- Covers the battery and electrics bay of an outdoor robot and must keep rain out.
- Datum: the joint line with the next lid, which ends 1 mm before it; heights from the bay's rim.
- The bay is 510 mm wide outside, and its front wall's outer face is at 630 mm. At the joint the rim is a flange 20 mm wide, centred on the line.
- A foam gasket, squeezed to 5 mm, lies between rim and lid.
- A latch on each side pulls on a catch plate, held by two 5 mm rivets at 294 and 316 mm, 7 mm below the rim. Their tails stand inwards.
- A separate stiffening angle goes under the edge at the joint.
- A cargo tray's cross tubes pass 12.5 mm above the rim. No cargo rests on the lid.
- 30 a year.

Rain has to run off beyond the rim, so the lid is a shallow pan turned over: 1.5 mm S235, laser-cut, with skirts folded down on three sides. The fourth edge stays plain, because the next lid meets it there, and the separate angle stiffens it.

The skirts are 26 mm deep inside. With the lid 5 mm up on its foam, they still cover the rim by 21 mm. The lid's top is then 6.5 mm above the rim, which leaves 6 mm under the tray's tubes.

Inside, the lid is 518 mm wide, so there is 4 mm on each side for the rivet tails. It is 631 mm long and starts 1 mm past the joint line, which leaves 2 mm at the front wall and 2 mm between the lids.

Two 5.2 mm holes in each side skirt take the catch plates. The skirt's fold stiffens the edge just where the latches pull.

CAD program (CadQuery, mm):

```python
"""Equipment bay lid, the way up it lies in use.

The origin is the middle of the plain edge, on the lid's underside: 1 mm past the joint line and 5 mm above the rim.
SEAM_X, FRONT_X and LATCH_X count from 300 mm before the joint line.
"""

import math

import cadquery as cq

SIDES = (-1, 1)  # right, left
SEAM_X = 290
FRONT_X = 930
HULL_W = 510
FLANGE_W = 20  # of the rim at the joint
LATCH_X = 605
RIVET_HOLE = 5.2
THIN, SKIRT_H = 1.5, 26
LID_PLAY, LID_END_PLAY, LID_GAP = 4, 2, 1  # beside the hull, for rivet tails; at its ends; at the joint
GASKET_FITTED = 5
LID_JOINT_X = SEAM_X + FLANGE_W / 2
LONG_LID = (FRONT_X + LID_END_PLAY - LID_JOINT_X - LID_GAP, HULL_W + 2 * LID_PLAY)
CATCH_X, CATCH_DOWN, CATCH_RIVETS = LATCH_X - LID_JOINT_X - LID_GAP, 20 + GASKET_FITTED, (13, 22)


def flange_section(plane, h, t, r):
    """A bend that leaves a sheet's edge along X and turns up, with its leg."""
    outer, s = r + t, math.sqrt(0.5)
    return (
        cq.Workplane(plane)
        .moveTo(0, 0)
        .threePointArc((outer * s, outer - outer * s), (outer, outer))
        .lineTo(outer, h)
        .lineTo(r, h)
        .lineTo(r, outer)
        .threePointArc((r * s, outer - r * s), (0, t))
        .close()
    )


def lid(length, width):
    """A lid with three skirts; its plain edge lies at x = 0."""
    skirt, end, edge = (SKIRT_H + THIN, THIN, THIN), length - THIN, width / 2 - THIN
    part = cq.Workplane("XY").box(end, 2 * edge, THIN, centered=(False, True, False))
    end_plane = cq.Plane((end, 0, THIN), (1, 0, 0), (0, 1, 0))
    part = part.union(flange_section(end_plane, *skirt).extrude(edge, both=True))
    for side in SIDES:
        side_plane = cq.Plane((end / 2, side * edge, THIN), (0, side, 0), (-side, 0, 0))
        part = part.union(flange_section(side_plane, *skirt).extrude(end / 2, both=True))
    return part


rivet_holes = (
    cq.Workplane("XZ")
    .pushPoints([(CATCH_X + side * CATCH_RIVETS[1] / 2, CATCH_RIVETS[0] - CATCH_DOWN) for side in SIDES])
    .circle(RIVET_HOLE / 2)
    .extrude(HULL_W, both=True)
)

result = lid(*LONG_LID).cut(rivet_holes)
```
